A bracket over an underwater vehicle's sealed housing has to carry the lifting eye and the tether socket, so that no pull reaches the plastic skin. Datum: middle of the housing, x across, y forward, z up.
- Housing: 110 mm diameter along x; end faces at x ±80, each with M4 threads, 6 mm deep, at y ±13, z 26.
- Frame: top at z 1, M4 nuts at x ±95.5, y ±13.
- Eye: M6 at (−3, −14), its shoulder at z 65.
- Tether socket: M12 with flats 10.5 mm apart, upright at (−3, −62). Its nut bears at z 42, its flange from below.
- Load: 450 N upward at the eye or at the socket.
- Fresh and sea water. 2,000 a year.

One folded sheet can reach all these faces. 5052-H32 bends well, resists sea water once anodised and yields at about 190 MPa. Laser and press brake need no tool of their own, which suits 2,000 a year.

The eye's pull over the 160 mm span makes 450 × 160 / 4 = 18 N m. A flat 3 mm strip, 50 mm wide less the 8.7 mm nut hole, would see 290 MPa. So both long edges are folded down. The fore rib is 16 mm deep and clears the tube by about 1 mm; stress falls to under 70 MPa.

The aft edge slopes down at 60° and runs on into a level shelf at z 42 for the socket. At its 64 mm wide root the shelf sees 450 × 22 / 96 mm³ = 103 MPa. The socket's hole has two flats, so the socket cannot turn when it is nutted.

The legs lie on the housing's ends and the feet turn outward onto the frame.

The part in CadQuery (millimetres):

```python
"""Saddle."""

import math
import cadquery as cq

WALL = 2.5
SEAM = 0.5  # gap between the plastic skin and the shelf under it
polar = lambda r, angle: (r * math.cos(math.radians(angle)), r * math.sin(math.radians(angle)))
DISH_Y, DISH_FLOOR = -160, 45
EYE_Y = -112
MAIN_X = 3
MAIN_Y = -98
MAIN_HALF = 76
CAP_FLANGE = 4
CAP_X = MAIN_HALF + CAP_FLANGE
SADDLE_SCREWS = [(-13, 26), (13, 26)]
FRAME_T = 2
FRAME_TOP = FRAME_T / 2
SADDLE_T, SADDLE_Z, SADDLE_HALF, SADDLE_RIB, SADDLE_RIB_HALF, SADDLE_FOOT, SADDLE_FOOT_X = 3, 62, 25, 16, CAP_X - 7, CAP_X + 22, CAP_X + 15.5
SHELF_TOP, SHELF_SLOPE, SHELF_WIDTH, SHELF_END = DISH_FLOOR - WALL - SEAM, 60, 64, 14
CLINCH_HOLE = {3: 4.2, 4: 5.4, 6: 8.7}
CLEARANCE = {3: 3.4, 4: 4.5, 6: 6.6}
sides = lambda rows: [(s * x, *rest) for x, *rest in rows for s in (1, -1)]
K_FACTOR = 0.38
allowance = lambda t, angle=90: math.radians(abs(angle)) * t * (1 + K_FACTOR)


def folded(blank, t, bends):
    for start, way, length, angle in bends:
        way, start, width = cq.Vector(*way), cq.Vector(*start), allowance(t, angle)
        across = cq.Plane(origin=start, xDir=cq.Vector(0, 0, 1).cross(way), normal=way)
        section = cq.Workplane(across).moveTo(0, t / 2)
        parts = blank.cut(section.rect(length + 0.02, t + 0.02).extrude(width))
        flange = parts.solids(cq.selectors.DirectionMinMaxSelector(way))
        rest = parts.solids(cq.selectors.DirectionMinMaxSelector(way, False))
        axis = ((0, 2 * t), (-1, 2 * t)) if angle > 0 else ((0, -t), (1, -t))
        bend = section.rect(length, t).revolve(abs(angle), *axis)
        flange = flange.translate(way * -width).rotate(*[across.toWorldCoords(point) for point in axis], abs(angle))
        blank = bend.union(flange).union(rest)
    return blank


SADDLE_KNEE = CAP_X - SADDLE_T
down_leg = lambda z: SADDLE_KNEE + allowance(SADDLE_T) + SADDLE_Z - SADDLE_T - z  # the flat's x of the height z on a leg
SADDLE_ANKLE = down_leg(FRAME_TOP + 2 * SADDLE_T)
SLOPE_COS, SLOPE_SIN = polar(1, SHELF_SLOPE)
SLOPE_LENGTH = (SADDLE_Z + SADDLE_T - SHELF_TOP - 3 * SADDLE_T * (1 - SLOPE_COS)) / SLOPE_SIN
SLOPE_START = SADDLE_HALF + allowance(SADDLE_T, SHELF_SLOPE)
SLOPE_END = SLOPE_START + SLOPE_LENGTH
SHELF_START = SLOPE_END + allowance(SADDLE_T, SHELF_SLOPE)
SHELF_SOCKET = SHELF_START + MAIN_Y - DISH_Y - SADDLE_HALF - 3 * SADDLE_T * SLOPE_SIN - SLOPE_LENGTH * SLOPE_COS
SOCKET_D, SOCKET_FLATS = 12, 10.5
SADDLE_BENDS = [((s * x, 0), (s, 0), 2 * SADDLE_HALF, angle) for x, angle in ((SADDLE_ANKLE, 90), (SADDLE_KNEE, -90)) for s in (1, -1)]
SADDLE_BENDS += [((0, -SLOPE_END), (0, -1), SHELF_WIDTH, SHELF_SLOPE), ((0, -SADDLE_HALF), (0, -1), 2 * SADDLE_RIB_HALF, -SHELF_SLOPE), ((0, SADDLE_HALF), (0, 1), 2 * SADDLE_RIB_HALF, -90)]


def socket_section(play=0.0):
    """The tether socket's thread, with the two flats that keep it from turning."""
    return cq.Sketch().circle((SOCKET_D + play) / 2).rect(SOCKET_FLATS + play, 2 * SOCKET_D, mode="i")


def saddle_blank(t):
    on_foot = lambda x: SADDLE_ANKLE + allowance(SADDLE_T) + x - CAP_X - 2 * SADDLE_T
    shelf = [(SADDLE_RIB_HALF, -SLOPE_START - 9), (SHELF_WIDTH / 2, 2 - SLOPE_END), (SHELF_WIDTH / 2, -SHELF_START - 10), (SHELF_END + MAIN_X, -SHELF_SOCKET - SHELF_END)]
    half = [(SADDLE_RIB_HALF, SADDLE_HALF + allowance(SADDLE_T) + SADDLE_RIB - 2 * SADDLE_T), *shelf]
    outline = [(-x, y) for x, y in half] + half[::-1]
    socket_hole = cq.Workplane("XY").placeSketch(socket_section(0.2)).extrude(t)
    legs = cq.Workplane("XY").rect(2 * on_foot(SADDLE_FOOT), 2 * SADDLE_HALF).extrude(t).edges("|Z").fillet(4)
    screws = sides([(down_leg(z), y) for y, z in SADDLE_SCREWS] + [(on_foot(SADDLE_FOOT_X), y) for y, z in SADDLE_SCREWS])
    return (
        cq.Workplane("XY")
        .placeSketch(cq.Sketch().polygon([*outline, outline[0]]).vertices().fillet(2))
        .extrude(t)
        .union(legs)
        .cut(cq.Workplane("XY").pushPoints(screws).circle(CLEARANCE[4] / 2).extrude(t))
        .cut(cq.Workplane("XY").center(-MAIN_X, EYE_Y - MAIN_Y).circle(CLINCH_HOLE[6] / 2).extrude(t))
        .cut(socket_hole.translate((-MAIN_X, -SHELF_SOCKET, 0)))
    )


result = folded(saddle_blank(SADDLE_T), SADDLE_T, SADDLE_BENDS).translate((0, 0, SADDLE_Z))
```
